You are designing the pinion that drives the output wheel of a steering servo. It turns on a fixed, hardened Ø2 pin, greased, at up to 381 rpm, and passes 0.42 N·m at stall.

Take the pin's axis as datum, with z 0 on top of the gear below, on which the pinion rests.

The output wheel has 33 teeth, module 0.5, 20°, shift −0.4, and fills z 0 to 3.0 at 11.0 mm centres. The ratio is 3:1.

The pinion also carries its own drive wheel, in hardened steel, 1.6 thick, with its lower face at z 3.4. How the two are joined is yours to settle; the wheel's hole will follow. A fixed bush face lies at z 5.25; leave 0.15 of float under it.

A neighbouring hub comes within 4.9 mm of the axis. Play on the pin shows at the car's wheels, so keep it near 0.025. Yearly need: 10,000.

The ratio gives 11 teeth. Unshifted they would be undercut, so they take +0.4, which matches the wheel's −0.4 and keeps the 11.0 mm centres. The tips are Ø6.9.

The flanks see an estimated 1,650 MPa at stall, so the pinion is stainless 420, turned, reamed, hobbed and hardened to 48 HRC.

The teeth run 3.4 mm at full height, past the whole face of the output wheel. Over the next 1.6 mm they are turned down to Ø5.8. This stub presses into a toothed hole in the drive wheel, so tooth flanks carry the 0.42 N·m and not friction alone, and the shoulder sets the wheel's height. One hobbing cut makes both gear and joint.

A Ø4.4 collar, 0.1 high, ends the stub and is all that can touch the bush. The length is 5.1 mm, which leaves the 0.15 of float. The bore is 2.03, because pressing on the steel wheel closes it by about 0.005.

CAD program (CadQuery, mm):

```python
"""Third pinion, drawn upside down: z 0 is the end face of the collar, and the brief's z 0 is the toothed end at z 5.1."""

import math
import cadquery as cq

EDGE_BREAK = 0.15
PRESS = 0.02
CLOSE_RUNNING = 0.025  # play on the pin, on diameter

PRESSURE_ANGLE = 20
module = 0.5
teeth = 11
shift = 0.4
tip_d = module * (teeth + 2 + 2 * shift)
root_d = module * (teeth - 2.5 + 2 * shift)

# A pinion whose teeth are turned down to a stub at one end, where the wheel is pressed on; a thrust collar follows.
PIN_D = 2
face = 3.4
stub_d = 5.8
stub_l = 1.6
collar_d = 4.4
collar_l = 0.1
bore = PIN_D + CLOSE_RUNNING + PRESS / 4  # its steel wheel closes the bore by a quarter of the press
length = face + stub_l + collar_l


def half_tooth(radius):
    """Half the angle that a tooth takes up at this radius, in degrees."""
    alpha, pitch_r = math.radians(PRESSURE_ANGLE), module * teeth / 2
    thickness = module * (math.pi / 2 + 2 * shift * math.tan(alpha))
    local = math.acos(min(1, pitch_r * math.cos(alpha) / radius))
    return math.degrees(thickness / (2 * pitch_r) + math.tan(alpha) - alpha - math.tan(local) + local)


def polar(radius, angle):
    return radius * math.cos(math.radians(angle)), radius * math.sin(math.radians(angle))


def teeth_outline(z=0):
    """Involute teeth, the first of them on +x."""
    root, tip, pitch = root_d / 2, tip_d / 2, 360 / teeth
    start = module * teeth / 2 * math.cos(math.radians(PRESSURE_ANGLE))
    radii = [start + (tip - start) * (k / 4) ** 1.5 for k in range(5)]
    foot = half_tooth(start)
    outline = cq.Workplane("XY", origin=(0, 0, z)).moveTo(*polar(root, -foot))
    for middle in (k * pitch for k in range(teeth)):
        rise, fall = ([polar(r, middle + side * half_tooth(r)) for r in radii] for side in (-1, 1))
        outline = (
            outline.lineTo(*rise[0])
            .spline(rise[1:], includeCurrent=True)
            .threePointArc(polar(tip, middle), fall[-1])
            .spline(fall[-2::-1], includeCurrent=True)
            .lineTo(*polar(root, middle + foot))
            .threePointArc(polar(root, middle + pitch / 2), polar(root, middle + pitch - foot))
        )
    return outline.close()


def turned(points):
    """A round piece, from the (diameter, height) pairs of its half section."""
    section = cq.Workplane("XZ").polyline([(d / 2, z) for d, z in points]).close()
    return section.revolve(360, (0, 0, 0), (0, 1, 0))


shoulder = collar_l + stub_l
outside = tip_d + 1

stub_turning = turned([
    (stub_d - 2 * EDGE_BREAK, collar_l),
    (outside, 0),
    (outside, shoulder),
    (stub_d, shoulder),
    (stub_d, collar_l + EDGE_BREAK),
])

# The bore, chamfered at both mouths
chamfered_bore = turned([
    (0, 0),
    (bore + 2 * EDGE_BREAK, 0),
    (bore, EDGE_BREAK),
    (bore, length - EDGE_BREAK),
    (bore + 2 * EDGE_BREAK, length),
    (0, length),
])

collar = cq.Workplane("XY").circle(collar_d / 2).extrude(collar_l)

result = (
    teeth_outline(collar_l)
    .extrude(stub_l + face)
    .cut(stub_turning)
    .union(collar)
    .cut(chamfered_bore)
)
```
